- Clamps a sliding column to two rails by pulling up under their top flanges.
- Datum: the middle between the rails, and the flanges' underside.
- The flanges' inner edges lie 230 mm from the middle. Their flat underside ends 265 mm from it, at the web's root radius.
- Cross ribs pass 50 mm below the flanges' underside; the bar must slide over them when slack.
- The column's foot above has two 17.5 mm holes, 164 mm either side of the middle, for M16 screws tightened from above at 18.8 kN each. Nobody can reach a nut below.
- It goes in from above, between the rails.
- A pry bar pushes on its side with up to 4 kN to move the column.
- Oil, dust and spatter.
- 60 a year.

Bending decides this piece. The screws pull at 164 mm and the flange may push back as far out as the bar's end, at 260 mm: 18.8 kN × 96 mm = 1.8 kN m. Through the M16 hole a bar 50 wide and 40 high keeps (50 − 16) × 40² / 6 = 9,070 mm³, so the stress is 199 MPa. Mild steel at 235 MPa would leave little margin, so the bar is C45.

A height of 40 mm leaves 10 mm over the cross ribs when the bar is drawn up. The 520 mm length reaches 30 mm under each flange and stops 5 mm short of the root radius. Turned 45° it passes down between the flanges, then swings under them.

Bright flat bar already has usable faces, so it is only sawn, tapped and blackened. The M16 threads run through the full height and need no nut.

The part in CadQuery (millimetres):

```python
"""Clamp bar. The middle between the rails lies at y = 0; the bar stands on z = 0, so that the flanges' underside lies at z = 40."""

import cadquery as cq

LUG_Y = 164
CLAMP_BAR = (50, 520, 40)  # two M16 at 60 N m draw each bar up with 38 kN, and so squeeze both rail flanges against the shoes on which the column's foot rests
BAR_TAPS = [(0, s * LUG_Y) for s in (-1, 1)]

# Threads stand at their major diameter.
result = (
    cq.Workplane("XY")
    .box(*CLAMP_BAR, centered=(True, True, False))
    .faces(">Z")
    .workplane(origin=(0, 0, CLAMP_BAR[2]))
    .pushPoints(BAR_TAPS)
    .hole(16)
)
```
